On the inner side of an exoskeleton's elbow, two flat stays, each 3 mm thick and 24 mm wide, steady the cuffs and must hinge on each other through 120°. This part is their pivot. Its datum is the forearm stay's face: an M4 × 8 screw comes through a 4.5 mm hole in that stay and fastens the pivot to it. The upper arm's stay lies 1 mm beyond that face and has a 10.5 mm eye. The pivot takes about 110 N across its axis, turns slowly and gets sweat on it. Twenty a year.

The pivot is a headed bush, tapped M4 right through, that stays fixed to the forearm's stay while the other stay turns on it.

The shank is 10 mm across, which leaves 0.5 mm of play in the eye. The pressure is 110 / (10 × 3) = 3.7 MPa, low enough for a slow, dry hinge. The shank's length is the 1 mm gap, the 3 mm stay and 0.5 mm of end play: 4.5 mm. The head is 20 mm across, so it overlaps the eye by 4.75 mm all round and stays within the stay's width. It is only 1.5 mm thick, with a 1 mm chamfer, because it faces the wearer's side.

A plain round head couldn't be held while the screw is tightened or undone: the chamfer leaves only 0.5 mm of straight rim to grip. So the head has a slot right across, 1.8 mm wide and 0.8 mm deep with its edges broken, for a screwdriver blade 10 mm wide and 1.6 mm thick, which spans the M4 hole. The screw reaches 8 - 3 = 5 mm into the pivot and the slot's floor lies at 5.2 mm, so the blade clears its tip; a screw 0.3 mm over length, which its tolerance allows, lifts the blade by only 0.1 mm.

I turn it from 303 stainless, which machines easily and resists sweat, and finish the head and mill its slot in a collet. The 0.5 mm of end play is small against the scatter of the cuffs and stays, so some elbows will need a shim.

CAD program (CadQuery, mm):

```python
"""Stay pivot."""

import cadquery as cq

STAY_W = 24
STAY_T = 3
STAY_PIN_D = 10
SLOT_W, SLOT_DEEP = 1.8, 0.8  # for a screwdriver blade 10 x 1.6

long, head = STAY_T + 1.5, 1.5

pivot = (
    cq.Workplane("XY")
    .circle(STAY_PIN_D / 2)
    .extrude(long)
    .faces("<Z")
    .edges()
    .chamfer(0.3)
    .faces(">Z")
    .workplane()
    .circle(STAY_W / 2 - 2)
    .extrude(head)
    .faces(">Z")
    .edges()
    .chamfer(1)
    .faces(">Z")
    .workplane()
    .hole(2 * 2)
)

# a slot across the head holds the pivot against its screw; break its edges
pivot = pivot.faces(">Z").workplane().rect(STAY_W, SLOT_W).cutBlind(-SLOT_DEEP)

result = pivot
```
